- Upright wall in a plate washer: plate drive on its front, head lift on its rear.
- Datum in mm: x from the case's middle, z from the bench, front face y 240. Floor at z 9.2.
- Plate guide: M4 at x −67 and 157, z 28 and 70.
- Motor: pilot 22, M3 on a 31 square, at x 128, z 49. Belt idler: M4 at x −92, z 49, adjustable by 5 along x.
- Lift: M4 at x −55 and −9, z 60 and 167. Its arm, 24 wide at x −32, sweeps z 94 to 159 and takes 100 N, 207 ahead.
- Cross wall behind: M3 at x 12, z 40, 100, 160.
- Floor: M4 at x ±45 and ±140, y 226.
- Hose grommets, in holes of 12: x −150, z 80; x −116, z 58. Lead grommets, in holes of 8: x −100, z 80; x −145, z 30.
- Home switch: x 85, z 91.5, with M3 9.5 above and below. Earth stud: M4 at x 85, z 42.
- Room: x ±163, z to 174.
- 1,500 yearly.

Nearly everything here is a hole in one plane, so I laser cut 2 mm DC01 sheet and bend a single foot forward. Both axes then take their places from one cut. Black powder coat protects it. On the rear, the sheet is masked bare round the earth stud and under the motor, since the coat insulates and both must be bonded to earth.

The leaning hand gives 100 N × 207 mm = 20.7 N·m. Over the lift's bolts, 107 mm apart, that is a pair of forces of 193 N square to the sheet. Alone, the 324 × 2 mm section at the foot would see 96 MPa and the top would swing, so the cross wall's three screws sit 21 mm beside the lift's bolts and brace it. The remaining give is to be tested.

The arm's window is 28 × 69 mm, 2 mm clear all round its sweep. The idler's hole is a slot of 10.5 × 4.5 mm, which gives 6 mm for tensioning. The foot takes M4 clinch nuts, so its screws go in from under the floor.

CAD program (CadQuery, mm):

```python
"""Bulkhead."""

import cadquery as cq

CLEAR = {3: 3.4, 4: 4.5}
WIDE_HOLE = 3.8  # for M3, where bends or a moulding lie between the holes
CLINCH_HOLE = {3: 4.2, 4: 5.4}
SHEET = 1.2
FLOOR_Z = 8
FLOOR_TOP = FLOOR_Z + SHEET
BULK_EARTH_AT = (85, 42)
BULK_Y, BULK_T, BULK_HALF, BULK_TOP = 240, 2, 162, 173
BULK_FEET = [(x, BULK_Y - 14) for x in (-140, -45, 45, 140)]
SPLASH_SCREWS = [(12, z) for z in (40, 100, 160)]
CARRIER_Z = 91
CARRIER_TRAVEL = 152
ROD_Z = 49
ROD_GAP = 42
SLIDE_X = 121
SLIDE_L = 56
BUFFER_T = 3
BLOCK_T = 10
BLOCK_X = [SLIDE_X - CARRIER_TRAVEL - SLIDE_L / 2 - BUFFER_T - BLOCK_T / 2, SLIDE_X + SLIDE_L / 2 + BUFFER_T + BLOCK_T / 2]
PULLEY_X, BELT_SPAN = 128, 220
IDLER_X = PULLEY_X - BELT_SPAN
FLAG_X, FLAG_REACH, FLAG_T = SLIDE_X - 21, -15, 1
HEAD_X = -32
LIFT_RANGE = (-39, 2)
ARM_Z = 133
ARM_W = 24
ARM_H = 24
LIFT_Z = 105
LIFT_H = 55
SLEEVE_FLANGE_T = 1
BASE_T, TOP_T, LIFT_BOLT_X = 10, 8, 23
BASE_Z, TOP_Z = LIFT_Z - SLEEVE_FLANGE_T + LIFT_RANGE[0] - BASE_T, LIFT_Z + LIFT_H + SLEEVE_FLANGE_T + LIFT_RANGE[1]
MOTOR_PILOT = 22
MOTOR_HOLES = [(x, y) for x in (-15.5, 15.5) for y in (-15.5, 15.5)]
SWITCH_EARS = (-9.5, 9.5)
HOSE_GRIPS = {"dispense": (-150, 80), "suction": (-116, 58)}  # in the bulkhead
LEAD_GRIPS = {"plate sensor": (-100, 80), "cover sensor": (-145, 30)}

ROD_ZS = (-ROD_GAP / 2, ROD_GAP / 2)
MOTOR_SCREWS = [(PULLEY_X + x, ROD_Z + z) for x, z in MOTOR_HOLES]
GROMMET_HOLE = 12
LEAD_GRIP_HOLE = 8

CARRIER_HOME = (FLAG_X + FLAG_REACH, CARRIER_Z + FLAG_T / 2)
LIFT_BOLTS = [(HEAD_X + x, z) for z in (BASE_Z + BASE_T / 2, TOP_Z + TOP_T / 2) for x in (-LIFT_BOLT_X, LIFT_BOLT_X)]
BLOCK_BOLTS = [(x, ROD_Z + z) for x in BLOCK_X for z in ROD_ZS]
HOME_NUTS = [(CARRIER_HOME[0], CARRIER_HOME[1] + z) for z in SWITCH_EARS]

# The folded sheet, bent with an inside radius of one thickness
bend_y, bend_z = BULK_Y - BULK_T, FLOOR_TOP + 2 * BULK_T
bulkhead = (
    cq.Workplane("YZ")
    .moveTo(BULK_Y - 22, FLOOR_TOP)
    .lineTo(bend_y, FLOOR_TOP)
    .tangentArcPoint((BULK_Y + BULK_T, bend_z), relative=False)
    .lineTo(BULK_Y + BULK_T, BULK_TOP)
    .lineTo(BULK_Y, BULK_TOP)
    .lineTo(BULK_Y, bend_z)
    .tangentArcPoint((bend_y, FLOOR_TOP + BULK_T), relative=False)
    .lineTo(BULK_Y - 22, FLOOR_TOP + BULK_T)
    .close()
    .extrude(BULK_HALF, both=True)
)

# The window for the arm, and the slot for the belt's idler
window_z0, window_z1 = ARM_Z + LIFT_RANGE[0] - 2, ARM_Z + ARM_H + LIFT_RANGE[1] + 2
window = (
    cq.Workplane("XZ", origin=(0, BULK_Y, 0))
    .moveTo(HEAD_X, (window_z0 + window_z1) / 2)
    .rect(ARM_W + 4, window_z1 - window_z0)
    .extrude(-BULK_T)
    .edges("|Y")
    .fillet(2)
)
idler_slot = (
    cq.Workplane("XZ", origin=(0, BULK_Y, 0))
    .moveTo(IDLER_X, ROD_Z)
    .slot2D(10.5, CLEAR[4])
    .extrude(-BULK_T)
)
bulkhead = bulkhead.cut(window).cut(idler_slot)

# Holes in the wall
for points, d in [
    ([(PULLEY_X, ROD_Z)], MOTOR_PILOT + 0.3),
    (MOTOR_SCREWS, CLEAR[3]),
    (SPLASH_SCREWS, WIDE_HOLE),
    (LIFT_BOLTS + BLOCK_BOLTS, CLEAR[4]),
    ([CARRIER_HOME], 6),
    (list(HOSE_GRIPS.values()), GROMMET_HOLE),
    (list(LEAD_GRIPS.values()), LEAD_GRIP_HOLE),
    ([BULK_EARTH_AT], 4),
    (HOME_NUTS, CLINCH_HOLE[3]),
]:
    holes = cq.Workplane("XZ", origin=(0, BULK_Y, 0)).pushPoints(points).circle(d / 2).extrude(-BULK_T)
    bulkhead = bulkhead.cut(holes)

# Holes in the foot
feet = (
    cq.Workplane("XY", origin=(0, 0, FLOOR_TOP + BULK_T))
    .pushPoints(BULK_FEET)
    .circle(CLINCH_HOLE[4] / 2)
    .extrude(-BULK_T)
)
result = bulkhead.cut(feet)
```
